- Presses a wire of 0.14 to 1.5 mm² against a copper anvil. A stiff wire must push it aside unaided.
- 2.5 million a year, for dry control cabinets.
- Datum: centre of a fixed post, 3.9 diameter, that the spring sits round. u runs toward the anvil, v up against the wire's way in.
- Anvil face: u 7.2, from v -7.6 to about -2.7.
- Seat face for the other end: u -2.4, from v -5.2 to -7.7.
- Chamber: 4.0 wide across, back wall at u -2.5, roof at v 2.5.
- Wire: comes down between u 5.0 and 7.2, up to 1.8 across.
- Release button: a nose of 0.35 radius at u 3.55, its lowest point at v -2.9 at rest. It travels 2.4, the first 0.2 idle. The spring must then clear the wire and afterwards drive the button back.
- Force: at least 3 N on the empty anvil.
- Pull on the wire: 20 N at 0.5 mm², 40 N at 1.5 mm².

A wire has to slide in but not out, so the free end is a leg that slants down to the anvil and meets it with a cut edge. A pull on the wire drags the edge up toward the anvil and makes it bite. How well it bites needs a pull test.

The strip is 301 spring steel, 0.35 x 3.8, which nearly fills the chamber. The loop has a 2.05 inside radius, 0.1 clear of the post and almost six thicknesses, so it bends without cracking. The tail lies flat on the seat.

From the loop the leg drops steeply, 12 degrees off the wire's direction. At a knee it turns to 60 degrees, and this flatter part lies under the button's nose and pushes it back.

At full stroke the clamp opens about 1.85, barely enough for a 1.8 strand, and I estimate 1,280 MPa in the strip. That needs the hard grade and a stress relief after forming. Cutting and bending on a multi-slide suits the millions, with the loop formed a few degrees wide for preload.

The model, in build123d:

```python
"""Clamp spring. x runs along u and z along v, but the post's centre lies at x 0.5, z -7.6; y runs across the strip from its middle."""

from functools import cache
from math import cos, radians, sin, tan
from build123d import *

ANVIL = 7.7
BACK = -1.9
SPRING_T = 0.35
SPRING_W = 3.8
LOOP_V = -7.6
LOOP_R = 2.4
LEG, KNEE_U, SHIN = radians(12), 3.45, radians(60)
LOOP_U = BACK + LOOP_R
TAIL_V = -15.3


def outline(points):
    """A polygon whose corners may carry a radius."""
    area = sum(a[0] * b[1] - a[1] * b[0] for a, b in zip(points, points[1:] + points[:1]))
    with BuildSketch() as s:
        Polygon(*[p[:2] for p in points[::1 if area > 0 else -1]], align=None)
        for x, z, r in (p for p in points if len(p) == 3):
            fillet(s.vertices().sort_by_distance((x, z, 0))[0], r)
    return s.sketch


def band(line, width, radius=0):
    """A strip along a centre line; radius is that inside its bends."""
    ways = [(Vector(b) - Vector(a)).normalized() for a, b in zip(line, line[1:])]
    edges = {1: [], -1: []}
    for p, a, b in zip(line, ways[:1] + ways, ways + ways[-1:]):
        mitre, turn = Vector(-a.Y - b.Y, a.X + b.X) / (1 + a.dot(b)), a.cross(b).Z
        for side, edge in edges.items():
            q = Vector(p) + mitre * side * width / 2
            edge.append((q.X, q.Y, radius + width * (turn * side < 0)) if radius and abs(turn) > 0.01 else (q.X, q.Y))
    return outline(edges[-1] + edges[1][::-1])


def across(sketch, y0, y1, mode=Mode.ADD, draft=0):
    """Extrudes a side view from y0 to y1, narrowing by the draft."""
    return extrude(Plane.XZ.offset(-y0) * sketch, amount=y0 - y1, taper=draft, mode=mode)


def spring_line():
    """The clamp spring's centre line: tail, apex over the loop, knee, and the tip on the anvil."""
    r, tip = LOOP_R - SPRING_T / 2, ANVIL - SPRING_T / 2 * cos(SHIN)
    apex, knee = [(u, LOOP_V + (r - (u - LOOP_U) * cos(LEG)) / sin(LEG)) for u in (LOOP_U - r, KNEE_U)]
    return [(apex[0], TAIL_V), apex, knee, (tip, knee[1] - (tip - KNEE_U) / tan(SHIN))]


@cache
def make_clamp_spring():
    with BuildPart() as p:
        across(band(spring_line(), SPRING_T, LOOP_R - SPRING_T), -SPRING_W / 2, SPRING_W / 2)
    return p.part


result = make_clamp_spring()
```
